Design the plate that joins three things at the back of a tightening tool: a round housing, a bar above it, and a neck behind that carries up to 3 kg of gear case and motor. Heights are from the housing's axis.

- Front, housing: 40 mm round, with an 18 mm spigot 2 mm long.
- Front, bar: 40 mm wide, from 27.5 to 43 mm high; two M6 screws at ±14.5 mm, 35.5 mm high.
- Rear, neck: 40 mm round, 22 mm spigot 2 mm long; three M4 screws pass through into the housing, at radius 16 mm and 30, 150 and 270°.
- Room between housing and neck: at most 12 mm.
- Three leads, up to 2 mm thick with plugs up to 9 x 2.8 mm, arrive here: two from the neck, round a 10 mm tube, and one from the housing, 12.8 mm high. They enter the bar's end below 36.5 mm. No lead may show.
- Yearly need: 400.

The leads decide this plate. They have to turn upward between housing and neck, so the plate needs depth for a groove and still some steel behind it. I take 11 mm of C45 flat bar, milled from both faces and blackened.

The groove in the front face is 11 mm wide and 7.5 mm deep, which passes the 9 mm plugs and leaves 3.5 mm of back. In front of the neck's spigot recess only 1 mm remains, but that ledge carries nothing. Between the housing's top and the bar the groove would lie open for 7.5 mm. A recess 1 mm deep, 16.4 x 13.4 mm, takes a sheet cover there, which housing and bar hold in place.

An 18 mm bore takes the housing's spigot, and a 22 mm recess at the rear takes the neck's, so the plate centres both. The outline follows its neighbours: round below, 40 mm wide and square above. There is also a 7 mm notch in the top edge.

The model, in CadQuery:

```python
"""Rear plate."""

from math import cos, radians, sin
import cadquery as cq

EDGE = 0.3  # chamfer on turned edges
CLEAR = {2.5: 2.9, 3: 3.4, 4: 4.5, 6: 6.4}  # clearance holes
LINE_W = 40
REAR_PLATE_T = 11
BRACKET_TOP = 43
BAR_SCREWS = [(-14.5, 35.5), (14.5, 35.5)]
NOTCH_W, NOTCH_FLOOR, PLATE_BORE = 7, 38, 18
GROOVE_W, GROOVE_DEPTH, GROOVE_TOP = 11, 7.5, 36.5  # the looms and their plugs are laid in here, between neck and bar
GROOVE_COVER, GROOVE_COVER_AT, GROOVE_COVER_R = (16, 13), 23.5, 2
COVER_T = 1
NECK_D = 22
NECK_SPIGOT_L = 2
NECK_FRONT_SCREWS = [(16 * cos(radians(a)), 16 * sin(radians(a))) for a in (30, 150, 270)]

COVER_PLAY = 0.4

loom_groove = (
    cq.Workplane("XY")
    .box(GROOVE_W, GROOVE_TOP, GROOVE_DEPTH, centered=(True, False, False))
    .edges("|Z")
    .fillet(3.2)
)

groove_cover = (
    cq.Workplane("XY")
    .box(GROOVE_COVER[0] + COVER_PLAY, GROOVE_COVER[1] + COVER_PLAY, COVER_T, centered=(True, True, False))
    .edges("|Z")
    .fillet(GROOVE_COVER_R)
    .translate((0, GROOVE_COVER_AT, 0))
)

notch = (
    cq.Workplane("XY")
    .box(NOTCH_W, BRACKET_TOP, REAR_PLATE_T, centered=(True, False, False))
    .translate((0, NOTCH_FLOOR, 0))
)

plate = (
    cq.Workplane("XY")
    .circle(LINE_W / 2)
    .extrude(REAR_PLATE_T)
    .union(cq.Workplane("XY").box(LINE_W, BRACKET_TOP, REAR_PLATE_T, centered=(True, False, False)))
    .faces(">Z")
    .workplane(origin=(0, 0, 0))
    .cboreHole(PLATE_BORE, NECK_D, NECK_SPIGOT_L + 0.5)
)
plate = plate.faces("<Z").edges("%CIRCLE").edges(cq.selectors.RadiusNthSelector(0)).chamfer(EDGE)
plate = plate.faces(">Z").edges("%CIRCLE").edges(cq.selectors.RadiusNthSelector(0)).chamfer(EDGE)

plate = (
    plate.faces(">Z")
    .workplane(origin=(0, 0, 0))
    .pushPoints(BAR_SCREWS)
    .hole(CLEAR[6])
    .faces(">Z")
    .workplane(origin=(0, 0, 0))
    .pushPoints(NECK_FRONT_SCREWS)
    .hole(CLEAR[4])
    .cut(loom_groove)
    .cut(groove_cover)
    .cut(notch)
)

result = plate
```
